- Rear belt pulley of a cruiser, on the outside of the hub and in full view.
- Belt: HTD 14M, 28 mm wide, 72 teeth, 1,000 N m.
- Datum: the carrier's face; plus is outward. The belt's middle runs at 15.
- Carrier: a 59.95 mm nose up to 10, then a 58 mm nut up to 21; five M10 threads and, midway between them, five 12 mm pins standing out 12 mm, on an 82.55 mm circle. The bolts have 20 mm washers.
- Hub cap: 106 mm across, its back at 28, covering bolts and nut.
- A loose guide ring, 326 mm outside, 276 inside and 2 thick, lies on the inner face and is held by five M4 screws on a 296 mm circle.
- Grit, rain and salt.
- 60 a year.

The belt decides the rim. Seventy-two teeth of 14 mm pitch make a pitch radius of 160.4 mm, and the tips lie 1.4 mm inside it. The toothed band is 30 mm wide, 2 more than the belt. A fixed lip, 3 mm thick and 4 mm above the tips, guides the belt outside. The inner guide is the loose ring, so the cutter can run through the tooth gaps from that side.

I mill the pulley from 6061-T6 plate and hard anodise it, because grit would soon wear bare aluminium teeth. A coat 0.05 mm thick narrows the bore by 0.05 mm, which is all its play on the carrier's nose, so I mill the bore to 60.05 mm; the program's 60 mm is the finished size.

Three windows leave three spokes, and a slit splits each into two ribs 12 mm wide. All corners are round enough for an end mill. The bolts sit in pockets below the cap's recess, with 15 mm of metal under their washers. At 40 kN each they hold 1,650 N m by friction. The pins have 12.2 mm holes and work only if the bolts slip.

The part in FreeCAD (millimetres):

```python
"""Pulley. The carrier's face is at z = -198, and outward is -Z."""

from math import acos, asin, cos, degrees, radians, sin, sqrt, tan
import FreeCAD as App
import Part
from FreeCAD import Vector

PITCH = {4: 0.7, 5: 0.8, 6: 1, 8: 1.25, 10: 1.5, 12: 1.75}
CLEAR = {4: 4.5, 5: 5.5, 6: 6.6, 8: 9, 10: 10.5, 12: 13}
TAPPED = {"rim": 14, "cap": 15, "disc": 17, "pulley": 23, "flange": 10, "holder": 20, "caliper": 33, "pin": 16, "joint": 29, "lug": 25, "clip": 10}  # thread depths
WHEEL_FACE = 40
BEVEL = 2
CORNER = 5
SLIT_FROM = 68
RECESS_D = 107
RECESS = 5
RECESS_BEVEL = 4
BOLTS, BOLT_R, BOLT_SINK_D, BOLT_SINK = 5, 82.55 / 2, 20.5, 13  # 5 x 3.25 in bolt circle
DOWEL_HOLE = 12.2
DOWEL_DEPTH = 13
CARRIER_NOSE_D = 60
TEETH, BELT_PITCH, PITCH_LINE, GAP_R, GAP_DEPTH, TOOTH_ROUND = 72, 14, 1.4, 4.6, 6.3, 1.5  # HTD 14M
PULLEY_Z = -198
BELT_W = 30
PULLEY_R = 163
LIP_T = 3
PULLEY_WINDOW, GUIDE_SCREWS, GUIDE_SCREW_R, GUIDE_TURN = (64, 128, 190, 12), 5, 148, 40
TIP_R = TEETH * BELT_PITCH / radians(360) - PITCH_LINE
PULLEY_FACE = PULLEY_Z - BELT_W - LIP_T


def polar(r, angle):
    return r * cos(radians(angle)), r * sin(radians(angle))


def circle_of(r, count, start=0):
    return [polar(r, start + 360 * k / count) for k in range(count)]


def arc(a, b, c, z=0):
    return Part.Arc(Vector(*a, z), Vector(*b, z), Vector(*c, z)).toShape()


def line(a, b, z=0):
    return Part.LineSegment(Vector(*a, z), Vector(*b, z)).toShape()


def turned(shape, angles):
    return [shape.rotated(Vector(0, 0, 0), Vector(0, 0, 1), angle) for angle in angles]


def revolved(profile):
    """The solid of a closed (radius, z) profile around the Z axis."""
    points = [Vector(r, 0, z) for r, z in profile + profile[:1]]
    return Part.Face(Part.makePolygon(points)).revolve(Vector(0, 0, 0), Vector(0, 0, 1), 360)


def drilled(d, depth):
    """The room of a blind hole under z = 0, with the drill's point."""
    point = d / 2 / tan(radians(70))
    return revolved([(0, 0), (d / 2, 0), (d / 2, -depth), (0, -depth - point)])


def tapped(m, depth, pitch=None):
    """The room of a blind thread, drilled three pitches deeper."""
    pitch = pitch or PITCH[m]
    thread = Part.makeCylinder(m / 2, depth, Vector(0, 0, -depth))
    return thread.fuse(drilled(round(m - pitch, 1), depth + 3 * pitch)).removeSplitter()


def cut(part, room, points, z):
    for x, y in points:
        part = part.cut(room.translated(Vector(x, y, z)))
    return part


def opening(edges, corner):
    """The room of an opening from z = 0 to the pulley's face, its corners rounded."""
    prism = Part.Face(Part.Wire(edges)).extrude(Vector(0, 0, PULLEY_FACE))
    upright = [edge for edge in prism.Edges if edge.BoundBox.ZLength > 1]
    return prism.makeFillet(corner, upright)


def windows(r_in, r_out, sweep, corner):
    """Three openings that leave three waisted spokes, one of them upright."""
    centre = r_in + sweep
    x = (r_out**2 + centre**2 - sweep**2) / (2 * centre)
    y = sqrt(r_out**2 - x**2)
    edges = [
        arc((x, -y), (r_out, 0), (x, y)),
        arc((x, y), (r_in, 0), (x, -y)),
    ]
    return turned(opening(edges, corner), (30, 150, 270))


def slits(window, rib, r_from, r_to):
    """The long opening in each spoke, a rib's width from the windows."""
    r_in, _, sweep, _ = window
    centre, r_side = r_in + sweep, sweep + rib
    centre_x, centre_y = polar(centre, 60)

    def side(x):
        return centre_y - sqrt(r_side**2 - (x - centre_x) ** 2)

    # where the sides meet the inner arc
    spread = degrees(acos((r_from**2 + centre**2 - r_side**2) / (2 * r_from * centre)))
    x, y = polar(r_from, 60 - spread)
    mid_x = (x + r_to) / 2
    mid_y, end_y = side(mid_x), side(r_to)
    edges = [
        arc((x, -y), (r_from, 0), (x, y)),
        arc((x, y), (mid_x, mid_y), (r_to, end_y)),
        line((r_to, end_y), (r_to, -end_y)),
        arc((r_to, -end_y), (mid_x, -mid_y), (x, -y)),
    ]
    return turned(opening(edges, CORNER), (90, 210, 330))


def cap_seat():
    """The room for a hub cap, the carrier's nose and five sunk bolts."""
    r, nose = RECESS_D / 2, CARRIER_NOSE_D / 2
    profile = [
        (0, PULLEY_FACE),
        (r + RECESS_BEVEL, PULLEY_FACE),
        (r, PULLEY_FACE + RECESS_BEVEL),
        (r, PULLEY_FACE + RECESS),
        (nose, PULLEY_FACE + RECESS),
        (nose, 0),
        (0, 0),
    ]
    bolts = []
    for x, y in circle_of(BOLT_R, BOLTS):
        base = Vector(x, y, PULLEY_FACE)
        bolts.append(Part.makeCylinder(BOLT_SINK_D / 2, RECESS + BOLT_SINK, base))
        bolts.append(Part.makeCylinder(CLEAR[10] / 2, WHEEL_FACE, base))
    return revolved(profile).multiFuse(bolts).removeSplitter()


DOWELS = circle_of(BOLT_R, BOLTS, 180 / BOLTS)


def toothed():
    """The belt's profile, its gaps rounded into the tips on both sides."""
    # centre of the tip rounding, and the angle at which it meets the tip
    round_y = GAP_R + TOOTH_ROUND
    half = degrees(asin(round_y / (TIP_R - TOOTH_ROUND)))
    round_x = (TIP_R - TOOTH_ROUND) * cos(radians(half))
    dx, dy = polar(TOOTH_ROUND, (90 - half) / 2)
    gap_x = TIP_R - GAP_DEPTH + GAP_R
    step = 360 / TEETH

    edges = []
    for k in range(TEETH):
        c, s = polar(1, k * step)

        def at(x, y):
            return x * c - y * s, x * s + y * c

        start, end = polar(TIP_R, k * step - half), polar(TIP_R, k * step + half)
        edges += [
            arc(start, at(round_x + dx, -round_y + dy), at(round_x, -GAP_R), PULLEY_Z),
            line(at(round_x, -GAP_R), at(gap_x, -GAP_R), PULLEY_Z),
            arc(at(gap_x, -GAP_R), at(TIP_R - GAP_DEPTH, 0), at(gap_x, GAP_R), PULLEY_Z),
            line(at(gap_x, GAP_R), at(round_x, GAP_R), PULLEY_Z),
            arc(at(round_x, GAP_R), at(round_x + dx, round_y - dy), end, PULLEY_Z),
            arc(end, polar(TIP_R, (k + 0.5) * step), polar(TIP_R, (k + 1) * step - half), PULLEY_Z),
        ]
    return Part.Face(Part.Wire(edges))


pulley = toothed().extrude(Vector(0, 0, -BELT_W))
pulley = pulley.fuse(Part.makeCylinder(PULLEY_R, LIP_T, Vector(0, 0, PULLEY_FACE)))
openings = windows(*PULLEY_WINDOW) + slits(PULLEY_WINDOW, 12, SLIT_FROM, PULLEY_WINDOW[1] - 6)
pulley = pulley.cut(openings).removeSplitter()
face = min(pulley.Faces, key=lambda f: f.CenterOfMass.z)
pulley = pulley.makeChamfer(BEVEL, face.Edges)
pulley = pulley.cut(cap_seat())
pulley = cut(pulley, tapped(4, TAPPED["flange"]), circle_of(GUIDE_SCREW_R, GUIDE_SCREWS, GUIDE_TURN), PULLEY_Z)
pulley = cut(pulley, drilled(DOWEL_HOLE, DOWEL_DEPTH), DOWELS, PULLEY_Z)

result = pulley.removeSplitter()
Part.show(result)
```
